We need a front collar for a 25 mm air cylinder. It guides and seals the rod, and stops the piston. Zero is where the piston's flat front face must stop; count outward.

The 25 mm bore widens to a 27 mm seat at 3.5 mm. A DIN 472 27 x 1.2 ring holds the collar; its groove starts at 8.3 mm, and its lugs leave a 20.2 mm opening. The mounting face is at 11.7 mm; a plate bolted there must stay untouched. The rod is 11.95 mm, ground. Seals are a 12 x 16 x 2.6 mm U-cup and a 24.5 x 1.5 mm O-ring. Air enters the bore at 0.7 mm.

From rest here, 0.5 MPa must move 130 N of load and friction. Blows reach an estimated 2.9 kN. The load is guided outside. Make it impossible to lock in backwards. Quantity: 20,000 a year.

Starting from rest shapes the nose. Greased faces may seal, so the stop is a ring only 16 mm across and 1 mm high. Outside its broken edge air still reaches 305 mm² of piston, which gives 152 N against 130 N. The ring's 62 mm² carry the blow at 47 MPa.

Behind it the nose is 21 mm wide, too wide for the opening between the ring's lugs, so a reversed collar cannot be locked in. The outer boss is 18 mm and passes.

The 26.9 mm flange is 4.7 mm thick and leaves 0.1 mm before the ring groove. The collar ends at 11.1 mm, 0.6 mm short of the mounting face, so it can shift under pressure without touching a plate.

It is turned from 6061-T6, with bearing, seat and both seal grooves cut in one chucking to keep them concentric. The load is guided, so the anodised 12 mm bore carries the rod without a bush.

The part in CadQuery (millimetres):

```python
"""Collar."""

import cadquery as cq

STROKE = 40
TRAVEL = STROKE + 0.3  # between the stops; the stroke's tolerance is +1 / 0
EDGE = 0.3  # broken edges
BODY_LENGTH = 32.5 + STROKE
PLATE_Z = 1.4
SEAT_D = 27  # the collar's seat in the cylinder body
PLATE_THICK = 4  # of the plate that closes the cylinder's rear, where the piston stops
SQUEEZE = 0.2  # share of an O-ring's cord
PISTON_Z = PLATE_Z + PLATE_THICK
PISTON_LENGTH = 8.1
SPACER_Z = PISTON_Z + PISTON_LENGTH
SPACER_LENGTH = 7
ROD_Z = SPACER_Z + SPACER_LENGTH
ROD_BORE = 12
COLLAR_Z = ROD_Z + TRAVEL
COLLAR_PLAY = 0.1  # in its seat and behind its ring, with room for both coats
COLLAR_D = SEAT_D - COLLAR_PLAY
COLLAR_SETBACK = 0.6  # behind the mounting face; air pushes the collar out against its ring by 0.2 to 0.4
COLLAR_LENGTH = BODY_LENGTH - COLLAR_SETBACK - COLLAR_Z
COLLAR_BOSS_D = 18
COLLAR_NOSE_D = 21  # too wide for the retaining ring, so a reversed collar cannot be locked in
COLLAR_NOSE = 3.5
COLLAR_STOP_D = 16  # a narrow ring on the nose, so that the stop covers little of the piston's face
COLLAR_STOP = 1
COLLAR_FLANGE = 4.7
COLLAR_LAND = 1
COLLAR_CORD = 1.5
COLLAR_GROOVE_D = SEAT_D - 2 * COLLAR_CORD * (1 - SQUEEZE)
COLLAR_GROOVE_WIDTH = 1.9
ROD_BEARING = 6
ROD_GROOVE_D = 16
ROD_GROOVE_WIDTH = 3


def rims(body, *circles):
    """The round edges about Z at the given (diameter, z)."""
    return body.edges("%CIRCLE").filter(
        lambda edge: any(abs(edge.radius() - d / 2) < 1e-4 and abs(edge.Center().z - z) < 1e-4 for d, z in circles)
    )


# The hub is the rod's bearing; the room round its stop ring lets air reach the piston's face
collar = (
    cq.Workplane("XY")
    .circle(COLLAR_STOP_D / 2).extrude(COLLAR_STOP)
    .faces(">Z").workplane().circle(COLLAR_NOSE_D / 2).extrude(COLLAR_NOSE - COLLAR_STOP)
    .faces(">Z").workplane().circle(COLLAR_D / 2).extrude(COLLAR_FLANGE)
    .faces(">Z").workplane().circle(COLLAR_BOSS_D / 2).extrude(COLLAR_LENGTH - COLLAR_NOSE - COLLAR_FLANGE)
    .faces(">Z").workplane().hole(ROD_BORE)
)

ring_groove = (
    cq.Workplane("XY", origin=(0, 0, COLLAR_NOSE + COLLAR_LAND))
    .circle(SEAT_D / 2).circle(COLLAR_GROOVE_D / 2).extrude(COLLAR_GROOVE_WIDTH)
)
rod_groove = cq.Workplane("XY", origin=(0, 0, ROD_BEARING)).circle(ROD_GROOVE_D / 2).extrude(ROD_GROOVE_WIDTH)
collar = collar.cut(ring_groove).cut(rod_groove)

collar = rims(
    collar, (COLLAR_D, COLLAR_NOSE), (COLLAR_D, COLLAR_NOSE + COLLAR_FLANGE), (COLLAR_NOSE_D, COLLAR_STOP),
    (COLLAR_STOP_D, 0), (COLLAR_BOSS_D, COLLAR_LENGTH), (ROD_BORE, 0), (ROD_BORE, COLLAR_LENGTH)
).chamfer(EDGE)

result = collar
```
